- Job: the live core of an insulated 35 kV grounding adapter; carries a fault from a cable lug to an earthing stud.
- Heights are from the lug's face, 0.
- At 0: lug needs a flat at least 31.75 mm across; a 5/8-11 UNC stud enters up to 25 mm.
- At 239.6 mm: the earthing stud seats, with a 3/4-16 UNF shank 33 mm long.
- 224.6 to 239.6 mm: 1 3/16-12 UN thread for a cap.
- 1.3 to 220.5 mm: rubber is moulded on and must not slide either way. Its outside is 39.9 mm at 1.3, 61.5 at 105, 52 at 148.5 and 41.3 at 220.5. It must be 8 mm thick, except within 20 mm of its ends. The mould seals just above it.
- Loads: 25 kA for 0.17 s; 81 N m; 1,000 N sideways at 281 mm.
- Mass: 1.2 kg at most.
- 2,000 a year.

Fault current and a long lever call for a metal that conducts well and isn't soft, so I turn the rod from hard-drawn copper bar. The contact end is 32 mm across. Kept straight at that size, the rod would weigh about 1.5 kg and thin the rubber to 5.7 mm at 18 mm up. A 27 mm waist brings it to 1.07 kg, leaves 8 mm of rubber and keys it both ways. The ramps are 10 mm long and blended at R10.

Both holes are tapped 41 mm deep. Less five pitches of tap lead, full thread reaches 29.5 mm deep for the 5/8 inch stud and 33 mm deep for the shank. The smallest section, round the upper hole, is 288 mm², which warms about 7 K in the fault. The side load bends the start of the waist to about 155 MPa, against an assumed yield of 250.

A plain 29.4 mm land gives the mould a place to shut, and a 2 mm relief ends the cap's thread.

The model, in build123d:

```python
"""Conductor."""

from math import ceil, radians, tan
from build123d import *

INCH = 25.4
LENGTH = 293.6
CAP_THREAD_D, CAP_PITCH, CAP_THREAD_L = 30, INCH / 12, 15  # 1 3/16-12 UN-2A, for the insulating cap
CAP_ROOT_D, CAP_ROOT_W, FLANK = 27.5, 0.4, 30
CAP_CHAMFER, CAP_RELIEF, CAP_RELIEF_D = 1.4, 2, 27.3
LAND_D, LAND_L = 29.4, 5  # plain land on which the rubber ends
CONTACT_D, CONTACT_L, CONTACT_BREAK = 32, 8, 0.1  # contact face for the cable lug, 31.75 at least
WAIST_D, BLEND_L, BLEND_R = 27, 10, 10  # a smooth waist keys the rubber both ways and thickens it
TAP_D = 5 / 8 * INCH
TAP_DRILL = 13.5
SHANK_D = 3 / 4 * INCH
SHANK_DRILL = 17.5
TAP_L, DRILL_L = 41, 48  # with the tap's lead of five pitches
SINK, SINK_ANGLE, DRILL_POINT = 0.3, 60, 140
BALL_TOP = 54
ROD_L = LENGTH - BALL_TOP
RELIEF_Z = ROD_L - CAP_THREAD_L - CAP_RELIEF
RUN_OUT_Z = RELIEF_Z + CAP_RELIEF / 2
CAP_TURNS = ceil((ROD_L - RUN_OUT_Z) / CAP_PITCH)
WAIST = ((CONTACT_D / 2, CONTACT_L), (WAIST_D / 2, CONTACT_L + BLEND_L),
         (WAIST_D / 2, RELIEF_Z - LAND_L - BLEND_L), (LAND_D / 2, RELIEF_Z - LAND_L))


def rod_outline():
    """Half section of the conductor as turned, from the contact face up."""
    with BuildSketch() as outline:
        Polygon((0, 0), (CONTACT_D / 2 - CONTACT_BREAK, 0), (CONTACT_D / 2, CONTACT_BREAK), *WAIST,
                (LAND_D / 2, RELIEF_Z), (CAP_RELIEF_D / 2, RELIEF_Z),
                (CAP_RELIEF_D / 2, RELIEF_Z + CAP_RELIEF), (CAP_THREAD_D / 2, RELIEF_Z + CAP_RELIEF),
                (CAP_THREAD_D / 2, ROD_L - CAP_CHAMFER), (CAP_THREAD_D / 2 - CAP_CHAMFER, ROD_L),
                (0, ROD_L), align=None)
        fillet([outline.vertices().sort_by_distance(corner)[0] for corner in WAIST], BLEND_R)
    return outline.sketch


def plain_rod():
    """The conductor's outside, on which the rubber is moulded."""
    with BuildPart() as rod:
        with BuildSketch(Plane.XZ):
            add(rod_outline())
        revolve()
    return rod.part


def thread_turn():
    """One turn of the groove of the cap's thread."""
    root, mouth = CAP_ROOT_D / 2, CAP_THREAD_D / 2 + 0.1
    spread = CAP_ROOT_W / 2 + (mouth - root) * tan(radians(FLANK))
    with BuildPart() as groove:
        with BuildLine():
            Helix(CAP_PITCH, CAP_PITCH, root)
        with BuildSketch(Plane.XZ):
            Polygon((root, -CAP_ROOT_W / 2), (mouth, -spread), (mouth, spread), (root, CAP_ROOT_W / 2), align=None)
        sweep(is_frenet=True)
    return groove.part


def tapped_hole(d, drill):
    """A countersunk blind hole from z = 0 up."""
    sink_l, point_l = SINK / tan(radians(SINK_ANGLE / 2)), drill / 2 / tan(radians(DRILL_POINT / 2))
    with BuildPart() as hole:
        with BuildSketch(Plane.XZ):
            Polygon((0, 0), (d / 2 + SINK, 0), (d / 2, sink_l), (d / 2, TAP_L), (drill / 2, TAP_L),
                    (drill / 2, DRILL_L), (0, DRILL_L + point_l), align=None)
        revolve()
    return hole.part


with BuildPart() as rod:
    add(plain_rod())
    groove = thread_turn()
    for turn in range(CAP_TURNS):
        with Locations((0, 0, RUN_OUT_Z + turn * CAP_PITCH)):
            add(groove, mode=Mode.SUBTRACT)
    add(tapped_hole(TAP_D, TAP_DRILL), mode=Mode.SUBTRACT)
    with Locations(Location((0, 0, ROD_L), (180, 0, 0))):
        add(tapped_hole(SHANK_D, SHANK_DRILL), mode=Mode.SUBTRACT)

result = rod.part
```
